- Six columns hold the top deck of a small classroom robot above its lower plates.
- The two faces are 27 mm apart.
- An M3 screw comes up 4.4 mm through the lower face, and another down 4.5 mm through the upper one. Both are tightened to 0.08 N m at most.
- The two middle columns have no plate under them. Each stands on the bare thread of its lower screw, 6 mm above the circuit board, set level by a gauge and bonded with thread locker. A nut on the board, not the column, takes that screw's tightening.
- The deck's smallest landing is 8 mm across, centred on the screw.
- Load: the robot, 6.4 N, may be lifted by its deck, on any one column at worst.
- Dealers take the deck off for repairs, so the threads see repeated use. The column must be held while its screw is turned.
- 3,000 a year.

Repeated screwing rules out threads cut in plastic. Free-cutting brass C360 threads cleanly and doesn't rust. Hexagon bar, 5 across flats, brings the spanner faces with it. Its corners measure 5.8, inside the 8 mm landing, and it leaves 1 mm of wall outside the M3 thread.

The bar is sawn, then faced to 27 mm in a lathe, drilled and tapped from each end. The thread is 7.5 deep for screws that enter by 4.5 at most, so neither bottoms. Drilling to 9.5 gives the tap room to run out. With the drill points, 6.5 mm of solid bar remains in the middle.

Each end is chamfered down to a 4.8 mm round face, so no hexagon corner digs into the plates. A 3.3 mm countersunk mouth starts the screw and keeps the first thread from lifting a burr. A pull of 6.4 N is nothing to an M3 thread in brass.

CAD program (CadQuery, mm):

```python
"""Standoff."""

from math import radians, sqrt, tan
import cadquery as cq

STANDOFF_L = 27
HEX_AF = 5
HEX_FACE_D, STANDOFF_MOUTH = 4.8, 3.3
STANDOFF_THREAD, STANDOFF_DRILL, TAP_DRILL_M3 = 7.5, 9.5, 2.5


def hex_bar(length):
    """A length of hexagon on z = 0, with turned chamfers."""
    r, corner = HEX_FACE_D / 2, HEX_AF / sqrt(3) + 0.1
    turned = (
        cq.Workplane("XZ")
        .polyline([(0, 0), (r, 0), (corner, corner - r), (corner, length - corner + r), (r, length), (0, length)])
        .close()
        .revolve(360, (0, 0), (0, 1))
    )
    return cq.Workplane("XY").polygon(6, 2 * HEX_AF / sqrt(3)).extrude(length).intersect(turned)


r, core = 1.5, TAP_DRILL_M3 / 2
# an M3 hole with a countersunk mouth in each end
hole = (
    cq.Workplane("XZ")
    .polyline([
        (0, 0),
        (STANDOFF_MOUTH / 2, 0),
        (r, STANDOFF_MOUTH / 2 - r),
        (r, STANDOFF_THREAD),
        (core, STANDOFF_THREAD),
        (core, STANDOFF_DRILL),
        (0, STANDOFF_DRILL + core / tan(radians(59))),
    ])
    .close()
    .revolve(360, (0, 0), (0, 1))
)

result = hex_bar(STANDOFF_L).cut(hole).cut(hole.mirror("XY", (0, 0, STANDOFF_L / 2)))
```
